A robotic pool cleaner needs a front band that carries its forward sonar and two lamps and closes the window in its nose; 20,000 a year. From the middle of the nose face, on the sonar's axis, the window reaches 17.1 mm down and 13.1 mm up (0.7 mm more each way at its ends), follows a slightly bowed nose to 84 mm each side, then slopes back at about 45° to the flanks at 144 mm, and ends 62 mm behind the nose; two hull tabs for 3.5 mm screws stand 14 mm behind the face, 21.5 mm to each side. The sonar has a 20 mm threaded body, a 24 mm head and a nut behind, and the lamps are bars of 50 × 5.5 mm centred 54 mm to each side; in the pool water stands on both faces and the pump's suction draws the band inward a little, but when the robot is lifted out nose down, the water inside presses it outward with a head of up to 0.2 m. Besides that it meets only knocks, chlorine and sun.

Lamps and sonar should be fitted and aimed on the bench, so the band is one piece that holds all three. It is moulded in PC, a tough choice for a piece that meets knocks at the nose. The grade must be UV-stabilised, as plain PC yellows and turns brittle in the sun.

- The wall is 3 mm and stands 0.5 mm proud of the hull at its widest line.
- The ends stop where the corners run into the flanks. Every outer face then looks forward, and the mould opens along the robot's length without slides.
- Two bosses on the inside reach back to the hull's tabs. Their 2.8 mm holes are blind, so no screw shows in front.
- The sonar passes a 20.3 mm hole. Its head sits on a 24 mm pad in a dish 1 mm deep.
- The lamp slots are 50.6 × 5.8 mm, which leaves room for adhesive round the bars.

The gate laps over one end above its tongue, away from the face.

Each end of the band reaches 135 mm beyond its screw. Left free, it would bend inward at a knock or under the pump's suction, and the water inside, which presses on it with up to 8 N as the robot is lifted out, would push it about 13.1 mm forward and 8.3 mm sideways out of the window. So each end has a tongue 2 mm thick and 15 mm high, below the sonar's axis, that is stepped inward and reaches 8 mm back behind the hull's wall, with 0.4 mm of play; it points the way the mould opens, so it needs no slide. Each newton on the tongue moves the end 1.7 mm sideways and 2.45 mm along the robot. The wall therefore stops it with (8.3 − 0.4) / 1.7 = 4.6 N, and the end comes forward only 13.1 − 4.6 × 2.45, or about 2 mm.

The tongue holds the end only outward. To stop it inward, the designer of the hull's lower half is asked for an upright rib behind each tongue, 2 mm thick, 8 mm deep and as high as the tongue's top. It stands 5 mm behind the band's end, with its outer edge 135.9 mm from the robot's middle, which leaves the tongue 0.4 mm. The band drops in from above, with its tongues between wall and ribs.

The part in CadQuery (millimetres):

```python
"""Visor, placed as in the robot: x runs toward the tail and z up.

The middle of the band's face lies at x = -230.4, y = 0, and the sonar's axis at z = 137.5. The hull's upper and lower halves meet at z = 139, its parting."""

import math
import cadquery as cq

WALL = 3
PARTING = 139
BOW = 6
NOSE, FRONT, FLANK = 232, 217, 144
SHELL_RADII, SHELL_SKEW = (380, 40, 22), 7
VISOR_Z, VISOR_END = (120, 151), -168
LIGHT_Y, LIGHT_Z, LIGHT_SIZE = 54, 137.5, (50, 5.5)
SONAR_FACE, SONAR_BODY = 24, 20
SONAR_DISH = (46, 22, 1)
VISOR_SCREW_Y, VISOR_TAB = 21.5, -216
TONGUE_Y, TONGUE_Z, TONGUE_TIP = (136.2, 138.2), (LIGHT_Z - 15, LIGHT_Z), -160  # 0.4 inside the hull's wall


def tan(degrees):
    return math.tan(math.radians(degrees))


def peg(d, root, tip, y=0, draft=0.8):
    """A boss or core pin along x that is d across at its tip."""
    length = abs(tip - root)
    return cq.Solid.makeCone(d / 2 + length * tan(draft), d / 2, length, cq.Vector(root, y, LIGHT_Z), cq.Vector(tip - root, 0, 0))


def pilot(d, mouth, end, y):
    """The cored hole for a thread-forming screw: d across, 5 mm in."""
    way = math.copysign(1, end - mouth)
    return peg(d - 2 * (abs(end - mouth) - 5) * tan(0.65), mouth - way, end, y, 0.65)


def slot(length, width, by=0):
    """The outline of a round-ended slot, moved inward."""
    return cq.Sketch().rect(length - 2 * by, width - 2 * by).vertices().fillet(width * 0.46 - by)


def visor_window():
    """The visor's outline, seen from the side."""
    low, high = VISOR_Z
    return (
        cq.Workplane("XZ")
        .polyline([(-260, low + 1), (VISOR_END, low), (VISOR_END, high), (-260, high - 1)])
        .close()
        .extrude(250, both=True)
        .edges("|Y and >X")
        .fillet(5)
    )


def visor_body(wall=0):
    """The front of the hull. Its corners are cut off at 45 degrees; skew swings them out at the flank."""
    nose, front, flank = [size + 0.5 - wall for size in (NOSE, FRONT, FLANK)]
    radii = [r - wall for r in SHELL_RADII]
    across = front * math.sqrt(2)
    y = (across - nose) / (1 - tan(BOW))
    half = [(-(across - flank + SHELL_SKEW), flank, radii[2]), (-(nose - y * tan(BOW)), y, radii[1])]
    corners = half + [(-nose, 0, radii[0])] + [(x, -y, r) for x, y, r in half[::-1]]

    body = (
        cq.Workplane("XY", origin=(0, 0, 90))
        .polyline([(0, flank), *[(x, y) for x, y, _ in corners], (0, -flank)])
        .close()
        .extrude(90)
    )
    for x, y, r in corners:
        body = body.edges(cq.selectors.NearestToPointSelector((x, y, 135))).fillet(r)
    return body


def visor_tongue():
    """It holds the end at +y behind the hull's wall, and narrows toward its tip, the way the mould opens."""
    inner, outer = TONGUE_Y
    low, high = TONGUE_Z
    root, step = VISOR_END - 6, VISOR_END - 2
    plan = [(root, inner), (TONGUE_TIP, inner + 0.1), (TONGUE_TIP, outer - 0.1), (step, outer), (step, outer + 0.8), (root, outer + 0.8)]
    taper = (
        cq.Workplane("YZ", origin=(root - 1, 137.5, (low + high) / 2))
        .rect(15, high - low)
        .workplane(offset=TONGUE_TIP - root + 2)
        .rect(15 - 0.3, high - low - 0.3)
        .loft(ruled=True)
    )
    return (
        cq.Workplane("XY", origin=(0, 0, VISOR_Z[0]))
        .polyline(plan)
        .close()
        .extrude(PARTING - VISOR_Z[0])
        .intersect(taper)
    )


# The band, with a boss for each screw
cavity = visor_body(WALL)
for y in (-VISOR_SCREW_Y, VISOR_SCREW_Y):
    cavity = cavity.cut(peg(7.5, -232, VISOR_TAB, y))
visor = visor_body().intersect(visor_window()).cut(cavity)

# The sonar's hole and the screws' pilots
visor = visor.cut(cq.Workplane("YZ", origin=(-240, 0, LIGHT_Z)).circle((SONAR_BODY + 0.3) / 2).extrude(20))
for y in (-VISOR_SCREW_Y, VISOR_SCREW_Y):
    visor = visor.cut(pilot(2.8, VISOR_TAB, -228, y))

# The dish around the sonar's face
length, high, deep = SONAR_DISH
face = SHELL_RADII[0] * (1 / math.cos(math.radians(BOW)) - 1) - NOSE - 0.5
dish = (
    cq.Workplane("YZ", origin=(face - 0.5, 0, LIGHT_Z))
    .placeSketch(slot(length, high, -0.5), slot(length, high, 2.5).moved(cq.Location(cq.Vector(0, 0, deep + 0.5))))
    .loft(ruled=True)
    .cut(peg(SONAR_FACE, face + 2, face - 1, draft=3))
)
visor = visor.cut(dish)

# The lights' windows
for y in (-LIGHT_Y, LIGHT_Y):
    light = cq.Workplane("YZ", origin=(-240, y, LIGHT_Z)).placeSketch(slot(LIGHT_SIZE[0] + 0.6, LIGHT_SIZE[1] + 0.3)).extrude(25)
    visor = visor.cut(light)

tongue = visor_tongue()
result = visor.union(tongue).union(tongue.mirror("XZ"))
```
